- Lower half of an obstacle-sensing unit that plugs into a drone's roof by hand, one way round only.
- Datum: centre of the roof socket, on the roof's raised seat; y aft, z up.
- Roof opening: 14.9 x 6.9, with a keyway 0.9 deep in its front side at x = 3.15 to 4.85. The sleeve's lower edge, at z = -4.4, can serve as a catch.
- Four pins at 2.54 pitch pass down through the part to z = -6.8. They meet their socket at z = -2.7.
- The roof ahead is at z = -1.75 at y = -13.5.
- Circuit board, 19.2 x 26: underside at z = 3.8, screw holes at (±7, -9.5).
- Four 3 mm infrared LEDs lie at z = 7.1, where the upper half begins: two sideways at y = -4.2, one forward, one aft. An infrared window, 22.3 x 9 and 1.1 thick, closes the front at y = -25.
- A power button starts at y = 14.
- 200,000 a year.

Crooked plugging would bend the pins, so a collar must guide them. It is 14.6 x 6.6 mm and 4.6 mm long, and enters the sleeve when the pins are still 0.5 mm short of their socket. A key on its front face allows one way round.

Two snap arms at the collar's ends, 2.6 mm wide and 0.95 mm thick, hook under the sleeve. They are rooted up in the floor, which puts their barbs 6.3 mm below the root. Bending by 0.35 mm there strains them by 1.5 x 0.95 x 0.35 / 6.3² = 1.3 %, which ABS stands when the unit is plugged in now and then. Openings in the floor above the barbs let the mould form them without slides.

A foot under the nose rests on the roof and stops the unit rocking on its collar. Two screw wells carry the board. The rim has half of the collars for the side and rear LEDs, half the window's seat and four tabs that locate the upper half.

The model, in CadQuery:

```python
"""Pod base. The origin lies 27 aft of the roof socket's centre and 49.2 below the roof's raised seat; y points aft and z up."""

import math
import cadquery as cq

WALL = 1.1
DRAFT = 1.0
CLEAR_D = 1.6
WELL_D = 3.2
CUP_H = 1.0
POD_Z, POD_EYE_Y, POD_EYE_D, POD_SIDE_X, POD_REAR_Y = 56.3, -31.2, 5.0, 14.6, -17.3
POD_ROWS = [(-52.0, 12.2, 5.55), (-42.0, 13.2, 5.7), (-32.0, 13.5, 5.75), (-24.0, 12.8, 5.65), (-19.3, 11.7, 5.45)]  # y, half width, half height
POD_WINDOW_T, POD_SCREW = 1.1, (7.0, -36.5)
POD_PLUG_Y, POD_COLLAR, POD_SEAT_Z, POD_BOARD_Z = -27.0, (14.6, 6.6), 49.2, 53.0
POD_COLLAR_Z, POD_KEY, POD_FOOT = 44.6, (3.3, 4.7, 0.9), (-40.5, 47.45)  # the key's sides and height; the foot's y and z
SNAP_W, SNAP_T, SNAP_BARB = 2.6, 0.95, 0.35  # two arms hold the pod with about 6 N
POD_TABS = [(10.2, 11.25, -49.5, -48.2), (9.7, 10.75, -21.8, -20.55)]
PIN_PITCH = 2.54
EMITTER_D = 3.0


def centred(size, start, end, at=(0, 0), radius=0.0, draft=DRAFT):
    """A rectangle extruded from one level to another; it narrows on its way by the draft."""
    profile = cq.Sketch().rect(*size)
    if radius:
        profile = profile.vertices().fillet(radius)
    return cq.Workplane("XY", origin=(*at, start)).placeSketch(profile).extrude(end - start, taper=draft)


def oblong(x0, x1, y0, y1, start, end, draft=DRAFT):
    return centred((x1 - x0, y1 - y0), start, end, ((x0 + x1) / 2, (y0 + y1) / 2), draft=draft)


def wells(d, start, end, draft=DRAFT):
    """Round prisms at both screws."""
    x, y = POD_SCREW
    return cq.Workplane("XY", origin=(0, 0, start)).pushPoints([(x, y), (-x, y)]).circle(d / 2).extrude(end - start, taper=draft)


def smooth(rows, count):
    """Rows at even steps of their first number, on curves that pass through the given rows without overshoot."""
    rates = [[(v - u) / (b[0] - a[0]) for u, v in zip(a, b)] for a, b in zip(rows, rows[1:])]
    slopes = [rates[0], *([2 * p * q / (p + q) if p * q > 0 else 0 for p, q in zip(a, b)] for a, b in zip(rates, rates[1:])), rates[-1]]
    out = []
    for i in range(count):
        s = rows[0][0] + (rows[-1][0] - rows[0][0]) * i / (count - 1)
        k = min(sum(r[0] <= s for r in rows) - 1, len(rows) - 2)
        h = rows[k + 1][0] - rows[k][0]
        t = (s - rows[k][0]) / h
        weights = ((1 + 2 * t) * (1 - t) ** 2, t * (1 - t) ** 2 * h, t * t * (3 - 2 * t), t * t * (t - 1) * h)
        out.append([sum(w * v for w, v in zip(weights, values)) for values in zip(rows[k], slopes[k], rows[k + 1], slopes[k + 1])])
    return out


def pod_body(wall=0.0):
    """The base less a wall: a flat underside with round sides, which reaches 1 past the seam."""
    sections = []
    for y, w, h in smooth(POD_ROWS, 8):
        flat, foot = w - h + 0.3, POD_Z + 1 + wall
        r, edge, top = h - 0.3 - wall, w - wall, POD_Z - (h - wall)
        lean = 0.03 * (1 + wall)
        points = [(edge + lean, foot), (edge - 0.01, POD_Z - 0.3), (edge - 0.08, top + 0.45 * r), (flat + 0.55 * r, top + 0.55), (flat, top)]
        other = [(-x, z) for x, z in points[::-1]]
        sections.append(
            cq.Workplane("XZ", origin=(0, y, 0))
            .moveTo(*points[0])
            .lineTo(*points[1])
            .bezier(points[1:])
            .lineTo(*other[0])
            .bezier(other[:4])
            .lineTo(*other[4])
            .close()
            .val()
        )
    # The ends lean inward toward the underside
    front = POD_ROWS[0][0] + (POD_WINDOW_T + 0.2 if wall else 0) + wall * math.hypot(6, 0.1) / 6
    rear = POD_ROWS[-1][0] - 0.05 - wall * math.hypot(6, 0.45) / 6
    ends = (
        cq.Workplane("YZ", origin=(0, 0, POD_Z))
        .polyline([(front + 0.1, -6), (rear - 0.45, -6), (rear + 0.45, 6), (front - 0.1, 6)])
        .close()
        .extrude(20, both=True)
    )
    return cq.Workplane(cq.Solid.makeLoft(sections)).intersect(ends)


def pod_recess(play=0.05):
    """The window's seat, a little deeper at the seam."""
    front, w, h = POD_ROWS[0]
    seat = front + POD_WINDOW_T + 0.2
    window = cq.Sketch().rect(2 * (w - 1.05 + play), 2 * (h - 1.05 + play)).vertices().fillet(h - 1.2 + play)
    floor = (
        cq.Workplane("YZ", origin=(0, 0, POD_Z))
        .polyline([(front - 2, -4.6), (seat, -4.6), (seat + 0.1, 4.6), (front - 2, 4.6)])
        .close()
        .extrude(20, both=True)
    )
    return cq.Workplane("XZ", origin=(0, seat + 1, POD_Z)).placeSketch(window).extrude(seat + 2 - front).intersect(floor)


def pod_half():
    """The shell, the window's recess and the halves of the emitters' collars."""
    front, rear, bore = POD_ROWS[0][0], POD_ROWS[-1][0], EMITTER_D + 0.1
    across = cq.Workplane("YZ", origin=(0, POD_EYE_Y, POD_Z))
    along = cq.Workplane("XZ", origin=(0, POD_REAR_Y, POD_Z))
    return (
        pod_body()
        .union(across.circle(POD_EYE_D / 2).extrude(POD_SIDE_X, both=True))
        .union(along.circle(POD_EYE_D / 2).extrude(POD_REAR_Y - rear + 1))
        .cut(pod_body(WALL))
        .cut(cq.Workplane("XY", origin=(0, POD_EYE_Y, POD_Z)).rect(80, 80).extrude(20))
        .cut(pod_recess())
        .cut(across.circle(bore / 2).extrude(POD_SIDE_X, both=True))
        .cut(along.circle(bore / 2).extrude(POD_REAR_Y - front))
    )


def snap_windows():
    """Open the floor over the barbs, so that the mould can form their upper faces."""
    x, z, reach = POD_COLLAR[0] / 2, POD_COLLAR_Z + 0.25, SNAP_BARB + 0.1
    side = [(x - 0.07, POD_BOARD_Z), (x, z), (x + reach, z - reach), (x + 1.1, z - reach), (x + 1.2, POD_BOARD_Z)]
    window = cq.Workplane("XZ", origin=(0, POD_PLUG_Y, 0)).polyline(side).close().extrude(SNAP_W / 2 + 0.1, both=True)
    return window.mirror("YZ", union=True)


bottom, at, (w, h) = POD_Z - POD_ROWS[2][2], (0, POD_PLUG_Y), POD_COLLAR
root, tip, barb = bottom + 0.15, POD_COLLAR_Z - 1.4, w / 2 + 0.1 + SNAP_BARB
base = pod_half()

# Neck, and a keyed collar that plugs into the roof; its ends are snap arms
front = POD_PLUG_Y - h / 2
arm = oblong(w / 2 - SNAP_T - 0.05, barb + 0.07, at[1] - SNAP_W / 2, at[1] + SNAP_W / 2, root, tip, draft=0.6)
lead_in = [(w / 2 - 0.1, tip), (barb + 0.1, tip), (barb + 0.1, tip + 1.2)]
base = (
    base.union(centred((w + 5, h + 3), bottom + 0.7, POD_SEAT_Z, at, 2.5))
    .union(
        centred(POD_COLLAR, POD_SEAT_Z, POD_COLLAR_Z, at, draft=0.55)
        .union(oblong(POD_KEY[0], POD_KEY[1], front - POD_KEY[2], front + 0.5, POD_SEAT_Z, POD_COLLAR_Z, draft=0.55))
    )
    .cut(centred((w + 2.8, h - 2.1), POD_COLLAR_Z, root, at, draft=0.55))
    .union(arm.mirror("YZ", union=True))
    .cut(snap_windows())
    .cut(
        cq.Workplane("XZ", origin=(0, POD_PLUG_Y, 0))
        .polyline(lead_in)
        .close()
        .extrude(SNAP_W, both=True)
        .mirror("YZ", union=True)
    )
    .cut(centred((4 * PIN_PITCH + 0.4, PIN_PITCH + 0.4), root, bottom + 2, at, draft=0))
)

# A foot under the nose bears on the roof, and four tabs locate the cap
base = base.union(centred((6, 1.2), bottom + 0.6, POD_FOOT[1], (0, POD_FOOT[0]), 0.4))
lining = pod_body(WALL / 2)
for x0, x1, y0, y1 in POD_TABS:
    ys = (y0 - 1, y1 + 0.1) if y0 < POD_EYE_Y else (y0 - 0.1, y1 + 1)
    post = lining.intersect(oblong(x0 - 0.1, x1 + 2, *ys, bottom, POD_Z, draft=0.7))
    tab = oblong(x0, x1, y0, y1, POD_Z, POD_Z + CUP_H, draft=5)
    base = base.union(post.mirror("YZ", union=True)).union(tab.mirror("YZ", union=True))

# Screw wells
base = (
    base.union(wells(WELL_D + 1.8, bottom + 0.6, POD_BOARD_Z))
    .cut(wells(WELL_D - 0.2, bottom - 1, POD_BOARD_Z - WALL))
    .cut(wells(CLEAR_D, bottom, POD_BOARD_Z, draft=0))
)

result = base
```
